This is the left flank of a dredger's boom, ten a year. The boom is a welded box: two flanks 150 apart, joined by folded 5 mm plates in front and behind.

Coordinates are (aft, up) from the boom's foot pivot, with the boom raised. A 65 mm hub passes through at (0, 0) and a 70 mm boss at the tip, (−260, 1,275). The lift cylinder's 25 mm pin is at (180, 700), the stick cylinder's at (220, 840). Each pin also has a 10 mm doubler, 62 mm across, on the flank's outside.

The lift cylinder can pull 102 kN, half of it on this flank. The box carries 9 kNm and 100 kN of compression at height 550, where its folded plates measure 136 over their outer faces. It is splashed with silty water.

Both cylinders pull on the flanks, so one plate should join all four pivots without a seam. I laser-cut it from 6 mm S355, with an outline that wraps each pivot: 55 mm radius at foot and tip, 38 at the cylinder pins.

At the waist the plate is 156 deep. Two flanks and the 5 mm plates give a section modulus of about 131,000 mm³, so 9 kNm makes 69 MPa; 100 kN over 3,380 mm² adds 30. At the lift pin, plate and doubler are 16 thick together: 51,000 / (25 × 16) = 128 MPa of bearing pressure.

The edges stand about 10 mm proud of the folded plates at the waist, which gives the outside fillet welds a land. The foot and tip holes are 0.4 mm over the hub and boss, so those slip in for welding. The 25 mm pin holes are bored and reamed in line afterwards, because welding would shift them. Cut at 25 mm they would leave no metal for that, so I cut them at 23 mm, for 1 mm a side. The other flank and the doublers need 23 mm holes too, which I ask of their designers.

CAD program (build123d, mm):

```python
"""Left boom side. x points aft from the front edge of the main deck and y up from the keel, so the foot pivot lies at (-810, 850)."""

from math import atan2, cos, degrees, dist, radians, sin, sqrt
from build123d import *

WELD_PLAY = 0.4
SMALL_PIN = 25
BORING_STOCK = 1  # a side, for the pin holes are bored and reamed in line after welding
LARGE_HUB = (65, 149)
BOSS = (70, 35)
BOOM_FOOT, BOOM_WAIST, BOOM_TIP = (-810, 850), (-712, 1400), (-1070, 2125)
LIFT_EYE = (-630, 1550)
CROWD_BASE = (-590, 1690)
BOOM_SIDE = 6
BOOM_END_R = 55
BOOM_EAR_R = 38
BOOM_LAND = 8
BOOM_BELLY_PATH = [(-985, 1880), (-862, 1585), (-852, 915)]


def polar(radius, angle, centre=(0, 0)):
    return centre[0] + radius * cos(radians(angle)), centre[1] + radius * sin(radians(angle))


def heading(a, b):
    return degrees(atan2(b[1] - a[1], b[0] - a[0]))


def joined(stretches):
    """A face inside arcs (three points), lines (two) and corners (one) that straight lines link up."""
    edges = []
    for this, following in zip(stretches, stretches[1:] + stretches[:1]):
        if len(this) > 1:
            edges.append(Edge.make_three_point_arc(*this) if len(this) == 3 else Edge.make_line(*this))
        if dist(this[-1], following[0]) > 1e-6:
            edges.append(Edge.make_line(this[-1], following[0]))
    face = Face(Wire(edges))
    return face if face.normal_at().Z > 0 else -face


def belt(*circles):
    """In the open sketch: the outline of a lug or link, a belt laid anticlockwise round circles (x, y, radius) and sharp corners (x, y)."""
    circles = [(*c, 0)[:3] for c in circles]
    normals = [heading(a, b) - degrees(atan2(sqrt(dist(a[:2], b[:2]) ** 2 - (a[2] - b[2]) ** 2), a[2] - b[2]))
          for a, b in zip(circles, circles[1:] + circles[:1])]
    stretches = []
    for circle, arrive, leave in zip(circles, normals[-1:] + normals, normals):
        wrap = (leave - arrive) % 360
        stretches.append([polar(circle[2], arrive + wrap * k / 2, circle) for k in range(3 if circle[2] else 1)])
    add(joined(stretches))


def round_holes(diameter, *places):
    """In the open sketch: round holes of one size."""
    with Locations(*places):
        Circle(diameter / 2, mode=Mode.SUBTRACT)


holes = []

with BuildPart() as plate:
    with BuildSketch():
        belt((*BOOM_FOOT, BOOM_END_R), BOOM_WAIST, (*LIFT_EYE, BOOM_EAR_R), (*CROWD_BASE, BOOM_EAR_R), (*BOOM_TIP, BOOM_END_R),
              (BOOM_BELLY_PATH[1][0] - BOOM_LAND, BOOM_BELLY_PATH[1][1]))
        round_holes(LARGE_HUB[0] + WELD_PLAY, BOOM_FOOT)
        round_holes(BOSS[0] + WELD_PLAY, BOOM_TIP)
        round_holes(SMALL_PIN - 2 * BORING_STOCK, LIFT_EYE, CROWD_BASE)  # both cylinders act on the side plates
        if holes:
            round_holes(5, *holes)
    extrude(amount=BOOM_SIDE)

result = plate.part
```
